- Holds the middle of a chain case's cover, and guides a chain tensioner that floats sideways on it.
- Stands on the outer face of a 10 mm steel drive plate. The cover's inner face is 55 mm away.
- Cover: 2 mm sheet, held here by one M8 × 12 bolt from outside.
- Tensioner: a 4 mm slotted strap, 44 to 48 mm from the drive plate. Its slot will be cut to suit the post. Allow 100 N sideways.
- Room: the chain's two strands pass on either side; stay within 12 mm of the axis.
- Wet, with some sand. One per robot, 40 a year.

A round bar is all this needs, because the strap's slot has to slide on it. I saw 16 mm bright S235 to 55 mm and weld it to the drive plate. Bright bar is smooth and true enough for the strap without turning.

At 16 mm across it stays inside the 12 mm radius that is free. It also leaves 4 mm of wall round an M8 thread. The strap's 100 N at 46 mm bends the root by 100 × 46 / 402 = 11 MPa, so strength does not set the size.

The outer end has an M8 thread 13 mm deep. The bolt reaches in 10 mm past the cover, so it clamps before it bottoms. The thread is tapped in a jig after welding, so that it meets the cover's hole even if the post has pulled a little.

CAD program (CadQuery, mm):

```python
"""Case post."""

import cadquery as cq

HOOD_Y = (-322, 250)
DRIVE_T = 10
DRIVE_OUT = HOOD_Y[1] + DRIVE_T
CASE_Y = 315
CASE_POST_D = 16
LENGTH = CASE_Y - DRIVE_OUT

# M8 thread in the top end, and the core hole under it
TAP = 8
PITCH = 1.25  # ISO coarse thread
TAP_DEPTH = 13
CORE = TAP - PITCH
CORE_DEPTH = round(TAP_DEPTH + 1.6 * PITCH + 0.3 * CORE, 1)

tapped_hole = (
    cq.Workplane("XZ", origin=(0, 0, LENGTH))
    .polyline(
        [
            (0, 0),
            (0, -CORE_DEPTH),
            (CORE / 2, 0.3 * CORE - CORE_DEPTH),
            (CORE / 2, -TAP_DEPTH),
            (TAP / 2, -TAP_DEPTH),
            (TAP / 2, 0),
        ]
    )
    .close()
    .revolve(360, (0, 0), (0, 1))
)

post = cq.Workplane("XY").circle(CASE_POST_D / 2).extrude(LENGTH).cut(tapped_hole)

result = post
```
